- Purpose: keeps a 16 kg battery from jumping when a patrol robot crosses kerbs.
- Datum: battery centre, and the top faces of two steady flanges, one on each side. The flanges run from x ±96 to ±124 and have M5 threads at x ±114, y 0.
- The battery is 180 mm wide in x and 400 mm long in y. Its top lies 69.3 mm above the flanges.
- Two sponge pads lie on it at y ±14, each 110 × 24 mm. They are 8 mm thick and work at 6 mm.
- Load: 160 N upward through the pads, on the rebound.
- On one side an electronics tray leaves a notch from y -32 to +32 over the flange.
- Two electricians lift the battery straight up, with hand tools only.
- Dry, -20 to +55 °C; 100 a year.

The battery already stands between flanges, so one bridge across its middle is enough, and two screws free it. I laser-cut it from 2.28 mm aluminium 5052 and bend it four times: top, two legs, two feet turned outward.

The top's underside lies 6 mm above the battery, which squeezes the pads by a quarter and takes up the battery's height tolerance. The legs stand 3.7 mm clear of its sides. The feet end at x ±124, level with the flanges, with 5.5 mm holes over the threads.

It is 56 mm wide, so it covers both pads and still drops into the 64 mm notch with 4 mm on each side. Taken as simply supported, the top bends with 80 N × 67 mm = 5.4 N m on 48.5 mm³. That is 110 MPa, against a yield of about 190. It isn't painted, as paint would chip under the screws.

CAD program (CadQuery, mm):

```python
"""Battery strap. Holds the battery down across its middle. x and y start at the battery's centre, z at the ground: the flanges' top faces lie at z = 205"""

import cadquery as cq

HULL = 2.28
CLEAR = {3: 3.4, 4: 4.5, 5: 5.5, 6: 6.6, 8: 9}
TUB_Z = 98
FLOOR_Z = TUB_Z + HULL
BULKHEAD_X, BULKHEAD_LIP, LIP_SCREW = 96, 28, 18
TRAY_Z = 205
BATTERY = (180, 400, 174)
STRAP_W = 56
PAD_GAP = BULKHEAD_X - BATTERY[0] / 2  # from the battery's side to the flange; the pads on top work at the same height
BATTERY_TOP = FLOOR_Z + BATTERY[2]
SIGNS = (-1, 1)
STRAP_SCREWS = [(s * (BULKHEAD_X + LIP_SCREW), 0) for s in SIGNS]

STRAP_TOP = BATTERY_TOP + PAD_GAP + HULL

w, x, leg = STRAP_W / 2, BULKHEAD_X - 2 * HULL, STRAP_TOP - TRAY_Z - 4 * HULL

strap = (
    cq.Workplane("XZ")
    .moveTo(0, STRAP_TOP)
    .hLineTo(x)
    .tangentArcPoint((2 * HULL, -2 * HULL))
    .vLine(-leg)
    .tangentArcPoint((HULL, -HULL))
    .hLineTo(BULKHEAD_X + BULKHEAD_LIP)
    .vLine(-HULL)
    .hLineTo(BULKHEAD_X + HULL)
    .tangentArcPoint((-2 * HULL, 2 * HULL))
    .vLine(leg)
    .tangentArcPoint((-HULL, HULL))
    .hLineTo(0)
    .mirrorY()
    .extrude(w, both=True)
    .edges("|Z and (<X or >X)")
    .fillet(3)
)

holes = (
    cq.Workplane("XY", origin=(0, 0, TRAY_Z))
    .pushPoints(STRAP_SCREWS)
    .circle(CLEAR[5] / 2)
    .extrude(HULL)
)

result = strap.cut(holes)
```
